- Joins the site's earth core, 35 mm² with an M8 lug, to an inverter's housing and to its grid board.
- Datum: the M8 stud's axis, where it leaves an insulating roof (z 0, z up). The lug is clamped from below.
- Countersunk 3.5 mm screws, heads 7 mm, go up into the roof at x −15 and 56 and take the cable's pull. The lug must lie flat over them.
- The way up is a slot in the roof, 3.8×17 mm, centred on x 68.9. Its collar ends at z 9.
- Grid board: an M5 terminal with its face at x 67.4, z 40. The board's lower edge is at z 29.
- Housing: a 16 mm² lead with an M6 lug, 12 mm wide. It must stay connected when the board is taken out.
- A fault can draw up to 10 kA until a 100 A breaker opens.
- 4,000 a year.

The earth path must outlast a board change, so the housing's lead gets a place of its own. A 6 mm hole at z 22, between the slot's collar and the board's edge, takes a self-clinching M6 stud. The stud is pressed in after the bar has gone through the slot, as it would not pass a 3.8 mm gap.

Copper ETP carries the fault current with little resistance, and tin keeps the contact faces from oxidising. The strip is 16×3 mm. Its narrowest section on the way to the lead, at a sunk screw hole, is 48 − 12 − 3 = 33 mm², twice the lead's 16 mm².

The bar is pierced, blanked and bent once, to 3 mm inside radius. The upper hole is 6 mm for an M5 screw, so small errors in height don't strain the board.

The screw holes are countersunk to 7.4 mm, which sinks the heads below the lug's seat.

The part in build123d (millimetres):

```python
"""Earth bar."""

from collections import namedtuple
from build123d import *

CLEAR = {3: 3.4, 4: 4.5, 5: 5.5, 6: 6.6, 8: 8.4}  # clearance holes by thread
BOX_LOW = 96
BACK_X = 105
AC_Y = 140
AC_WALL = 3
AC_STOP = 2
WELL_DEEP = 32  # the studs stand in a well that rises into the box, so that 35 mm2 cores reach them on bends of three diameters
BAR_PITCH, BAR_W, BAR_T, STUD_X, BAR_SCREW_XS = 30, 16, 3, 144, (129, 200)  # a sunk screw on each side of the stud takes the cable's pull
BAR_YS = [k * BAR_PITCH for k in range(-2, 3)]  # L1, L2, L3, N, PE
BLOCK_Z = BOX_LOW - AC_STOP - AC_WALL  # the underside of the block's flange
BAR_Z = BLOCK_Z + WELL_DEEP  # the well's roof
BAR_END, BAR_SCREW_HOLE, BAR_SINK_D, BAR_BOLT_HOLE = 5.5, 4, 7.4, 6
BAR_STUD_Z = 145
MODULE = (62, 122, 17)
MODULE_DOME = 1
POWER_T = 2
UPPER_T = 2.4
POWER_X = BACK_X + MODULE[2] + MODULE_DOME
POST_L = 60
UPPER_STANDOFF = 12
TERMINAL = 12
CARRIER_X = POWER_X + POWER_T + POST_L
UPPER_X = CARRIER_X + UPPER_STANDOFF
UPPER_TOP = UPPER_X + UPPER_T
BAR_X = UPPER_TOP + TERMINAL
AC_OUTPUTS = [(AC_Y + y, 163) for y in BAR_YS]
Lug = namedtuple("Lug", "name mm2 stud wide t reach tube bore")
AC_LUG = Lug("AC lug", 16, 5, 12, 2, 24, 7.5, 5.5)
EARTH_LUG = AC_LUG._replace(name="Earth lug", stud=6)


def front(x, y, z):
    return Location(Plane((x, y, z), (0, 1, 0), (1, 0, 0)))


def down(x, y, z):
    return Location(Plane((x, y, z), (1, 0, 0), (0, 0, -1)))


def bent(path, t, r):
    """The section of sheet t thick, bent to the inside radius r along the middle line path."""
    with BuildLine() as line:
        FilletPolyline(*path, radius=r + t / 2)
    skin = line.wire().offset_2d(t / 2, side=Side.LEFT, closed=False)
    other = line.wire().offset_2d(t / 2, side=Side.RIGHT, closed=False)
    ends = [Edge.make_line(p, min((other @ 0, other @ 1), key=lambda q: (q - p).length)) for p in (skin @ 0, skin @ 1)]
    section = Face(Wire([*skin.edges(), *other.edges(), *ends]))
    return section if section.normal_at().Z > 0 else -section


def grid_bar_blank():
    x, eye = BAR_X + BAR_T / 2 - STUD_X, AC_OUTPUTS[0][1] - BAR_Z
    with BuildPart() as bar:
        with BuildSketch(Plane.XZ):
            add(bent([(BAR_SCREW_XS[0] - BAR_END - STUD_X, -BAR_T / 2), (x, -BAR_T / 2), (x, eye + BAR_W / 2)], BAR_T, BAR_T))
        extrude(amount=BAR_W / 2, both=True)
        Hole(CLEAR[8] / 2)
        with Locations(*[(screw - STUD_X, 0) for screw in BAR_SCREW_XS]):
            Hole(BAR_SCREW_HOLE / 2)
        with Locations(Location((x, 0, eye), (0, 90, 0))):
            Hole(BAR_BOLT_HOLE / 2)
    return bar.part


def make_grid_bar():  # the stud's hole lies on the origin; standard face: stud M8
    with BuildPart() as bar:
        add(grid_bar_blank())
        with Locations(*[down(screw - STUD_X, 0, -BAR_T) for screw in BAR_SCREW_XS]):
            CounterSinkHole(BAR_SCREW_HOLE / 2, BAR_SINK_D / 2, BAR_T, 90)
    return bar.part


with BuildPart() as bar:
    add(make_grid_bar())
    with Locations(front(BAR_X + BAR_T - STUD_X, 0, BAR_STUD_Z - BAR_Z)):
        Hole(EARTH_LUG.stud / 2)

result = bar.part
```
